A camera gimbal hangs from a vertical pan shaft. Below the shaft, two upright plates carry everything else; this part joins them to it. Datum: the shaft's axis and the underside of its flange.

- Flange: 40 mm across and 5 mm thick, with two M4 threads 14 mm to the left and right of the axis.
- Plates: 2.5 mm thick, inner faces 26 mm apart fore and aft. Each has two M4 screw holes, 22 mm left and right and 7 mm below the flange.
- A bundle of leads comes down the shaft's middle in a 12 mm push-in bush.
- A gear turns between the plates, 19 mm below the flange.
- Load: 5.5 kg at 2 g, and 4.5 N·m about the fore-and-aft axis.

Needed: 40 a year, as light as is sensible.

The part fills the gap between two plates, so it is a rectangular block, milled from 6061-T6 plate: 26 mm fore and aft, 56 mm across and 12 mm high. That leaves 7 mm over the gear.

The shaft's screws go up from below. Their heads sink into 8 mm pockets, 5 mm deep, away from the gear, and 7 mm of metal stays above them. An M4 × 12 screw then just fills the flange's 5 mm of thread.

Each plate gets two M4 threads, 9 mm deep, in the block's side. They lie outboard of the pockets with 2 mm of metal between. The 4.5 N·m on screws 44 mm apart is about 100 N a pair, and the weight adds 108 N over all four, which is little for M4.

A 12 mm hole through the middle takes the bush, so the leads don't rub on an edge as they turn out under the block.

CAD program (CadQuery, mm):

```python
"""Yoke block. z = 0 is its top, under the pan shaft."""

import cadquery as cq

BLOCK_SCREW = 7  # only the default of pair(); this block's side screws stand YOKE_BLOCK_SCREW to each side of its middle
YOKE_R, YOKE_GAP, YOKE_BLOCK_H, YOKE_BLOCK_SCREW = 158, 26, 12, 22
PAN_FLANGE_BOLT = 14
PITCH = {3: 0.5, 4: 0.7, 5: 0.8, 6: 1.0, 8: 1.25}
CLEAR = {3: 3.4, 4: 4.5, 5: 5.5, 6: 6.6}
SIDES = (-1, 1)


def tap(plane, points, way, d, depth):
    """Blind threads, drilled three pitches deeper."""
    thread = plane.pushPoints(points).circle(d / 2).extrude(way * depth)
    core = plane.pushPoints(points).circle((d - PITCH[d]) / 2).extrude(way * (depth + 3 * PITCH[d]), combine=False)
    return thread.union(core)


def pair(x, z, half=BLOCK_SCREW):
    return [(x - half, z), (x + half, z)]


YOKE_BLOCK_SPOTS = pair(0, YOKE_R - YOKE_BLOCK_H / 2 - 1, YOKE_BLOCK_SCREW)

piece = (
    cq.Workplane("XY", origin=(0, 0, -YOKE_BLOCK_H))
    .box(YOKE_GAP, 56, YOKE_BLOCK_H, centered=(True, True, False))
    .faces("<Z")
    .workplane(origin=(0, 0, 0))
    .hole(12)
    .faces("<Z")
    .workplane(origin=(0, 0, 0))
    .pushPoints([(0, s * PAN_FLANGE_BOLT) for s in SIDES])
    .cboreHole(CLEAR[4], 8, 5)
)
for s in SIDES:
    side = cq.Workplane("YZ", origin=(s * YOKE_GAP / 2, 0, -YOKE_R))
    piece = piece.cut(tap(side, YOKE_BLOCK_SPOTS, -s, 4, 9))

result = piece
```
